Each leg of a spraying drone is held against spreading by a crossbar, and this part joins the two. The leg is a 25 mm tube that passes straight through. The crossbar, a 16 mm tube, meets it at a right angle, ends 15 mm from the leg's axis and starts to bend 48 mm from it. Both tubes have a 3.2 mm cross hole, square to the plane of the two: the leg's on the crossbar's centreline, the bar's 29 mm from the leg's axis. With the full aircraft standing, the bar pulls with about 90 N. It is exposed to spray and mud; 12,000 are used a year.

A pull of 90 N is small, so plain sockets and one M3 bolt through each tube are enough; the bolts carry the pull and also fix the height on the leg. Their holes are 3.4 mm, in line with those in the tubes.

The leg's sleeve is 30 mm long and 31 mm across, with a 25.3 mm bore. The bar's socket is 21 mm across, with a 16.3 mm bore 25 mm deep. It ends 40 mm from the leg's axis, 8 mm before the bend, so the bar seats fully. Between the two bores a web of at least 2.3 mm remains, and the bar stops on it.

PA6-GF30 resists spray and moulds in one shot, with a slide in each seat. Both sleeves' walls lie between 2.3 and 2.9 mm, so they cool evenly.

The part in FreeCAD (millimetres):

```python
"""Bar tee."""

import FreeCAD as App
import Part
from FreeCAD import Vector

LEG_D = 25
COLLAR_D = 31
BAR_D = 16
BAR_START = 15
BAR_SCREW = 29
BAR_COLLAR = BAR_D + 5
TUBE_PLAY = 0.3


def round_bar(a, b, d):
    way = Vector(*b) - Vector(*a)
    return Part.makeCylinder(d / 2, way.Length, Vector(*a), way)


tee = round_bar((0, 0, -15), (0, 0, 15), COLLAR_D)
tee = tee.fuse(round_bar((0, 0, 0), (-40, 0, 0), BAR_COLLAR)).removeSplitter()
tee = tee.cut(round_bar((0, 0, -15), (0, 0, 15), LEG_D + TUBE_PLAY))
tee = tee.cut(round_bar((-BAR_START, 0, 0), (-40, 0, 0), BAR_D + TUBE_PLAY))
for x in (0, -BAR_SCREW):
    tee = tee.cut(round_bar((x, -20, 0), (x, 20, 0), 3.4))

result = tee.removeSplitter()
Part.show(result)
```
